A satellite antenna stands on a thin mast above the drone's canopy, and we need the foot that holds the mast: 100 a year.

Datum: the canopy's outer face, which is flat here for at least 20 mm around the mast's axis. The canopy is plastic, 2.1 mm thick, with a 12.5 mm hole; there is free space for 14 mm beneath it. The mast is an aluminium tube, 6 mm outside and 4 inside, and its lower end should sit 8 mm above the canopy. The antenna's lead, 2.5 mm thick, runs down inside the mast and must continue into the hub. Antenna and tray weigh about 0.15 kg, roughly 100 mm up, so a 2 g jolt sideways gives 3 N there. Rain must not run in around the hole, and the canopy must not crack.

Everything here is round about one axis, so the foot is a turned piece of 6061-T6, left bare.

The jolt tips the foot with 3 N x 100 mm = 0.3 N m. A flange 28 mm across spreads this over the plastic and covers the hole. Below it a stem with an M12 x 1 thread reaches 12 mm down, enough for the canopy and a thin nut 6 mm high. The nut clamps the canopy against the flange, so no small screws start cracks. A short relief under the flange lets it seat flat. Metal lying dry on plastic would still let rain creep between them to the hole, so the flange is bedded in silicone: a 2 mm bead, laid all round the hole before the nut is tightened. It is a neutral-cure grade, which gives off no acid to attack the bare aluminium.

Above the flange the foot tapers to 14 mm across at its top, 18 mm above the canopy. The mast is glued into a socket 10 mm deep and 6.1 mm wide, which leaves 0.05 mm all round for adhesive and puts the tube's end 8 mm above the canopy. A 4 mm bore continues the tube's own inside, so the lead meets no step on its way down.

CAD program (FreeCAD, mm):

```python
"""Mast foot."""

import FreeCAD as App
import Part
from FreeCAD import Vector

MAST_D = 6
MAST_FOOT_D = 28  # the flange, bedded in neutral-cure silicone
MAST_FOOT_H = 18

MAST_SEAT = 10


def mast_foot_section():
    seat, floor = MAST_D / 2 + 0.05, MAST_FOOT_H - MAST_SEAT
    return [(2, -12), (5.3, -12), (6, -11.3), (6, -2), (5.2, -2), (5.2, 0), (MAST_FOOT_D / 2, 0), (MAST_FOOT_D / 2, 4), (8, 7), (7, MAST_FOOT_H), (seat, MAST_FOOT_H), (seat, floor), (2, floor)]


points = [Vector(x, 0, z) for x, z in mast_foot_section()]

section = Part.Face(Part.makePolygon(points + [points[0]]))

result = section.revolve(Vector(0, 0, 0), Vector(0, 0, 1), 360)
Part.show(result)
```
